Design, for 100,000 a year, the moving half of a 50 Hz magnet that pulls a contact carrier through 6 mm against up to 34 N, with a peak flux of 0.33 mWb. Measured from the magnet's centreline and its own pole faces, it meets a fixed E-shaped core, 18 mm thick, with outer poles from 17.5 to 26 mm and a centre leg 14 mm wide, which stops 0.2 mm short of them so that remanence can't hold the magnet shut; when shut, the coil's front face lies 11.5 mm up, with a bore that is 14.8 mm wide there, before a 1 mm chamfer at its mouth. The carrier rests on the part's back, 21.5 mm up, between cheeks 18.4 mm apart, and a spring strip 6 mm wide runs through carrier and part between heights of 16.7 and 18 mm.

Alternating flux would heat solid iron with eddy currents, so the armature is a stack of 0.5 mm electrical steel sheets, all stamped to one E outline. Four holes of 2.1 mm take rivets, and the pole faces are ground after riveting.

The legs copy the core's in width and place, but all three end level, as the core's short centre leg already leaves the gap. The centre leg, 14 x 18 mm, carries 0.33 mWb / 252 mm² = 1.3 T. The yoke is 7.5 mm deep and carries half the flux on each side at about 1.2 T.

The strip's slot is 6.4 mm wide and cuts the yoke just where the flux divides. Haunches of 2.5 mm at 45°, at the root of the centre leg, lead the flux round it. When shut they just reach the coil's front face, where the chamfer clears them. The yoke itself stays 2.5 mm off the coil. The back corners are cut off by 2.5 mm.

The model, in FreeCAD:

```python
"""Armature, drawn with the magnet open: its pole faces lie at z = 36, 6 mm above the core's outer poles."""

from math import radians, tan
import FreeCAD as App
import Part
from FreeCAD import Vector

WALL = 2
ENDS = (1, -1)
STROKE = 6
PLAY = 0.2
STACK = 18
LEG = 14
POLE_X = (17.5, 26)
YOKE = 7.5
POLE_Z = 30
ARMATURE_Z = 57.5
HAUNCH = 2.5
RIVET_D = 2
RIVETS_ARMATURE = [(22.5, 54), (21.8, 41)]
RETAINER_T = 0.5
RETAINER_W = 6
RETAINER_Z = 54
RETAINER_Y, RETAINER_ANGLES = (5.5, 11.75, 12.7), (8, 38)  # its bow, its hooks and its ends
CHEEK_Y = (STACK / 2 + PLAY, STACK / 2 + PLAY + WALL)


def about(middle, half):
    return middle - half, middle + half


def prism(corners, span):
    """Extrudes an outline in x and z over a span of y."""
    points = [Vector(x, span[0], z) for x, z in corners]
    outline = Part.makePolygon(points + points[:1])
    return Part.Face(outline).extrude(Vector(0, span[1] - span[0], 0))


def both_x(half):
    return [*half, *((-x, z) for x, z in reversed(half))]


def e_stack(back, face, centre, corner, rivets):
    """An E of laminations, from the back of its yoke to its pole faces."""
    way = 1 if face > back else -1
    inside = back + way * YOKE
    half = [(POLE_X[1] - corner, back), (POLE_X[1], back + way * corner), (POLE_X[1], face), (POLE_X[0], face), (POLE_X[0], inside), (LEG / 2, inside), (LEG / 2, centre)]
    stack = prism(both_x(half), about(0, STACK / 2))
    holes = [
        Part.makeCylinder(RIVET_D / 2 + 0.05, 2 * STACK, Vector(s * x, -STACK, z), Vector(0, 1, 0))
        for x, z in rivets
        for s in ENDS
    ]
    return stack.cut(holes)


def retainer_drop(y):
    return (y - RETAINER_Y[0]) * tan(radians(RETAINER_ANGLES[0]))


SILL_Z = RETAINER_Z - RETAINER_T - retainer_drop(CHEEK_Y[1])
stock = 0

armature = e_stack(ARMATURE_Z, POLE_Z + STROKE - stock, POLE_Z + STROKE - stock, 2.5, RIVETS_ARMATURE)
# haunches lead the flux round the retainer's slot, whose floor is level with the carrier's sills
haunches = prism(both_x([(LEG / 2, ARMATURE_Z - YOKE - HAUNCH), (LEG / 2 + HAUNCH, ARMATURE_Z - YOKE)]), about(0, STACK / 2))
armature = armature.fuse(haunches).removeSplitter()
slot_w = RETAINER_W + 2 * PLAY
slot = Part.makeBox(slot_w, 2 * STACK, RETAINER_Z - SILL_Z, Vector(-slot_w / 2, -STACK, SILL_Z))
armature = armature.cut(slot)

result = armature
Part.show(result)
```
